Cables and air tubes cross the open base of a wet bench in a slotted plastic trunking. The trunking hangs from this rail.

Datum: the bench's middle.
- PP side walls: inner faces at x = ±638, each with a groove 3 mm deep, 12.3 mm high and 52 mm long.
- Two PP hangers, 12 mm thick and 40 mm wide, come down from above at x = ±226.
- Trunking: 1260 mm long, 40 mm wide. M5 × 16 screws pass its 2 mm base at x = ±190 and ±570, in slots 12 mm long.
- Load: trunking, cables and tubes, 50 N in all.
- Acid vapour and drips are possible; the rail must not corrode.
- It is permanent; the trunking must come off.
- 40 a year.

A steel rail would rust here, so it is a PP strip, 1282 × 40 × 12 mm, welded to walls and hangers. The extra 3 mm at each end sit in the grooves and hold the rail at its height while it is welded.

The longest free span is 440 mm, between the hangers. Even if it only rested on them, 50 N spread over the length would make it sag about 2.5 mm at first, and some 10 mm after years, as PP under a lasting load creeps to about a quarter of its stiffness. But it is welded to them and runs on to the walls, which leaves about a fifth of that, 2 mm, and cables don't mind. The width is that of the trunking, so nothing catches a hand or a cable beside it.

Four holes on the centre line are tapped M5 right through. The screws have 14 mm left above the trunking's base, so they use the full 12 mm of thread. The slots in the trunking take up the PP's growth, so the rail's own holes can be round.

CAD program (FreeCAD, mm):

```python
"""Trunking rail."""

import FreeCAD as App
import Part
from FreeCAD import Vector

T = 12  # white PP sheet
XO = 650
XI = XO - T
HOUSING = 3
HOUSED = (-XI - HOUSING, XI + HOUSING)
TRUNK = ((-630, 630), (820, 860), (313, 367))
TRUNK_SCREWS = (-570, -190, 190, 570)
TRUNK_RAIL = (HOUSED, TRUNK[1], (TRUNK[2][1], TRUNK[2][1] + T))


def mid(ends):
    return (ends[0] + ends[1]) / 2


def size(ends):
    return ends[1] - ends[0]


def board(room, d, points):
    """A rectangular board lying flat, its corner at the origin, with holes of diameter d at the bench's points."""
    u, v, w = room
    blank = Part.makeBox(size(u), size(v), size(w))
    holes = [
        Part.makeCylinder(d / 2, size(w) + 2, Vector(x - u[0], y - v[0], -1))
        for x, y in points
    ]
    return blank.cut(holes)


result = board(TRUNK_RAIL, 5, [(x, mid(TRUNK[1])) for x in TRUNK_SCREWS])
Part.show(result)
```
